An indoor robot reverses into its charging dock, guided by a range sensor in its tail. The white tail cover holds that sensor and keeps splashes off the electronics. Datum: floor level under the middle of the drive axle; tail toward +Y.

1. Lower neighbour: an apron with an opening to X ±200 and Y 256. It hides all below Z 160.
2. Upper neighbour: a deck whose edge lies at Z 272, with sides at X ±200.2 and its end at Y 260.2. The visible gap should be under 1 mm.
3. Sensor collar: 18.2 mm in diameter, on the centre line at Z 173.
4. Fixing points: two M4 screws on each side, at Y 123, Z 172 and 240. Side panels hide them. With these and the apron off, the cover must come off rearward without lifting the deck.
5. Expect bumps from trolleys and van walls. Yearly need: 150.

The two neighbours have slightly different outlines, so the wall leans out by 4 mm, from Y 254 at its foot to 258 at the deck, whose edge overhangs it there by 2.2 mm. The lower edge is at Z 150, tucked 10 mm below the apron's edge. The upper edge stops at Z 271.4 and leaves a 0.6 mm seam.

The shape is a plain bowed shell, open toward the robot. That suits thermoforming: 3 mm ABS drawn over one tool, with 3 degrees of draft on the sides, and trimmed square at Y 114. For 150 a year this avoids a steel mould, and a cracked cover is cheap to replace.

The sensor hole is routed to 18.5 mm, so its collar enters with 0.3 mm to spare and is bonded. Four 5 mm holes in the sides take the M4 screws with 1 mm of play. The screws enter from the sides, so once the side panels and the apron are off, the cover slides off rearward and the deck stays in place.

The part in build123d (millimetres):

```python
"""Rear cover. White rear with the hole of the docking sensor, drawn facing forward"""

import math
from build123d import *

def polar(radius, degrees, centre=(0, 0)):
    return centre[0] + radius * math.cos(math.radians(degrees)), centre[1] + radius * math.sin(math.radians(degrees))


WALL = 3                                  # formed ABS
SEAM = 0.6                                # gap between two covers
BROW_PLAN = (198, 258, 108, 520)
CHIN_PLAN = (198, 254, 104, 700)
BODY_X = BROW_PLAN[0]
NOSE_Y = -BROW_PLAN[1]
DRAFT = 3                                 # degrees, on formed walls
DECK_FOOT = 272
COVER_FOOT, COVER_END = 150, 114
COVER_SCREW_Y, COVER_SCREW_Z = 123, (172, 240)                       # behind the side panels
EYE_Z = 173
EYE_D = 18


def slope(degrees):
    return math.tan(math.radians(degrees))


def corner_of(plan):
    """Centre of a plan's front left corner, and the angle from the nose at which that corner begins."""
    half_w, half_l, corner, bow = plan
    start = math.asin((half_w - corner) / (bow - corner))
    return (half_w - corner, bow - half_l - (bow - corner) * math.cos(start)), math.degrees(start)


def plan_arcs(plan, inset=0.0, steps=8, short=0):
    """Points on the three arcs of a plan's front, from the right side round to the left; they stop `short` degrees before the sides."""
    half_w, half_l, corner, bow = plan
    centre, start = corner_of(plan)
    left = [polar(corner - inset, start - 90 + (90 - short - start) * k / steps, centre) for k in range(steps + 1)]
    nose = [polar(bow - inset, -90 + start * (2 * k / steps - 1), (0, bow - half_l)) for k in range(steps + 1)]
    return [[(-x, y) for x, y in reversed(left)], nose, left]


def plan_ring(plan, inset, height, end, lean=lambda z: 0):
    """The front of a plan, with drafted sides, closed across at y = -end; each point is lifted to height(y) and moved in by lean(z)."""
    lifted = lambda p, q: Vector(*p, height(p[1])) + (Vector(q) - Vector(p)) * lean(height(p[1]))
    arcs = [list(map(lifted, *pair)) for pair in zip(*(plan_arcs(plan, inset + step, short=DRAFT) for step in (0, 1)))]
    x, y, _ = arcs[2][-1]
    tails = [(s * (x - (end + y) * slope(DRAFT)), -end, height(-end)) for s in (1, -1)]
    lines = [Edge.make_line(a, b) for a, b in zip((arcs[2][-1], *tails), (*tails, arcs[0][0]))]
    return Wire([*(Edge.make_spline(arc) for arc in arcs), *lines])


FORWARD = (0, -1, 0)
BELOW = (Align.CENTER, Align.CENTER, Align.MAX)


def facing(way, points):
    return [Plane(p, z_dir=way).location for p in points]


def drill(way, points, d, depth):
    with Locations(*facing(way, points)):
        Cylinder(d / 2, depth, align=BELOW, mode=Mode.SUBTRACT)


def cover_form(inset, spare, rings):
    """Through (plan, height) rings from the foot up; with `spare` it runs on past its edges, and its ends have draft."""
    past = lambda ring, way: (ring[0], lambda y: ring[1](y) + way * (spare + (y - NOSE_Y) * slope(DRAFT + 1)))
    rings = [past(rings[0], -1), *rings, past(rings[-1], 1)] if spare else rings
    return Solid.make_loft([plan_ring(plan, inset, height, COVER_END - spare) for plan, height in rings], ruled=True)


def cover_screw_holes():
    with BuildSketch(Plane.YZ) as holes:
        with Locations(*[(-COVER_SCREW_Y, z) for z in COVER_SCREW_Z]):
            Circle(2.5)
    return holes.sketch


def rear_form(inset, spare=0):
    return cover_form(inset, spare, [(CHIN_PLAN, lambda y: COVER_FOOT), (BROW_PLAN, lambda y: DECK_FOOT - SEAM)])


with BuildPart() as cover:
    add(rear_form(0))
    add(rear_form(WALL, 2), mode=Mode.SUBTRACT)
    drill(FORWARD, [(0, NOSE_Y, EYE_Z)], EYE_D + 0.5, 20)
    extrude(cover_screw_holes(), amount=BODY_X + 5, both=True, mode=Mode.SUBTRACT)

result = cover.part
```
